Design a tray for eight battery modules of 52 kg, which a fork truck lifts out of a vehicle as one pack. 20 a year; splash water gets in and must not stay.

Datum: the centre of the tray's underside; x is the vehicle's length. Modules measure 190 × 560 mm and are 280 mm high. They stand at x = ±100 and ±300, y = ±325 mm, each with two M8 screws 295 mm either side of its centre in y.

The tray rests on two rails that begin at x = ±385 mm, and is held to them by M10 bolts at x = ±413, y = ±550 mm. Four lifting bars, 60 mm wide and 764 mm long, are welded beneath it at y = ±170 and ±480 mm, between the rails. Bulkheads stand 890 mm apart in x, side walls 1,390 mm apart in y.

The modules' 416 kg must stay flat while the pack hangs on its lifting bars. A 4 mm S235 sheet with four walls folded up to 150 mm does this: the walls act as deep edge beams.

The tray is 860 × 1,320 mm. That leaves 15 mm to each bulkhead and 35 mm to each side wall. Once the lifting bars are down between the rails, they guide the pack, with 3 mm to each rail. Between the modules and the end walls there is room for the M10 bolt heads.

Laser and press brake suit 20 a year. The corners are left open, which saves welding. They don't drain the tray, though: they lie over the rails, and the loaded floor sags a little between these, so water would stay in the middle. Five 10 mm drain holes let it out there, at x = 0, y = 0, ±325 and ±630 mm, clear of the modules and the lifting bars. Sixteen 9 mm holes take the module screws, all clear of the lifting bars. The four 11 mm bolt holes lie close to the bends, so they are drilled after folding to stay round.

The model, in FreeCAD:

```python
"""Battery tray."""

import FreeCAD as App
import Part
from FreeCAD import Vector
from math import sqrt

TRAY, TRAY_T, TRAY_BOLTS = (860, 1320, 150), 4, (826, 1100)
MODULE_XS = (-300, -100, 100, 300)
MODULE_Y = 325
MODULE_BOLTS = 590
Z = Vector(0, 0, 1)
SIDES = (1, -1)


def grid(du, dv):
    return [(a * du / 2, b * dv / 2) for a in SIDES for b in SIDES]


def holes(d, spots, depth):
    return [Part.makeCylinder(d / 2, depth, Vector(x, y, 0)) for x, y in spots]


def flange(edge, length, t):
    """A square flange, length past its bend. The bend starts on the y axis and goes toward +x, then up."""
    def point(x, z):
        return Vector(x, -edge / 2, z)

    def bend(radius):
        middle = point(radius / sqrt(2), 2 * t - radius / sqrt(2))
        return Part.Arc(point(0, 2 * t - radius), middle, point(radius, 2 * t)).toShape()

    top = 2 * t + length
    profile = Part.Wire([
        bend(2 * t),
        Part.makeLine(point(2 * t, 2 * t), point(2 * t, top)),
        Part.makeLine(point(2 * t, top), point(t, top)),
        Part.makeLine(point(t, top), point(t, 2 * t)),
        bend(t),
        Part.makeLine(point(0, t), point(0, 0)),
    ])
    return Part.Face(profile).extrude(Vector(0, edge, 0))


def pan(length, width, height, t):
    """A tray of these outside sizes, open toward +z, with walls on the -y, +x, +y and -x sides."""
    dx, dy = length - 4 * t, width - 4 * t
    floor = Part.makeBox(dx, dy, t, Vector(-dx / 2, -dy / 2, 0))
    walls = []
    for angle, reach, edge in ((-90, dy / 2, dx), (0, dx / 2, dy), (90, dy / 2, dx), (180, dx / 2, dy)):
        wall = flange(edge, height - 2 * t, t)
        wall.translate(Vector(reach, 0, 0))
        walls.append(wall.rotated(Vector(0, 0, 0), Z, angle))
    return floor.multiFuse(walls).removeSplitter()


part = pan(*TRAY, TRAY_T)
tools = holes(11, grid(*TRAY_BOLTS), TRAY_T)
tools += holes(9, [(x, s * MODULE_Y + e * MODULE_BOLTS / 2) for x in MODULE_XS for s in SIDES for e in SIDES], TRAY_T)
tools += holes(10, [(0, y) for y in (-630, -MODULE_Y, 0, MODULE_Y, 630)], TRAY_T)  # drains, where the loaded floor is lowest

result = part.cut(tools)
Part.show(result)
```
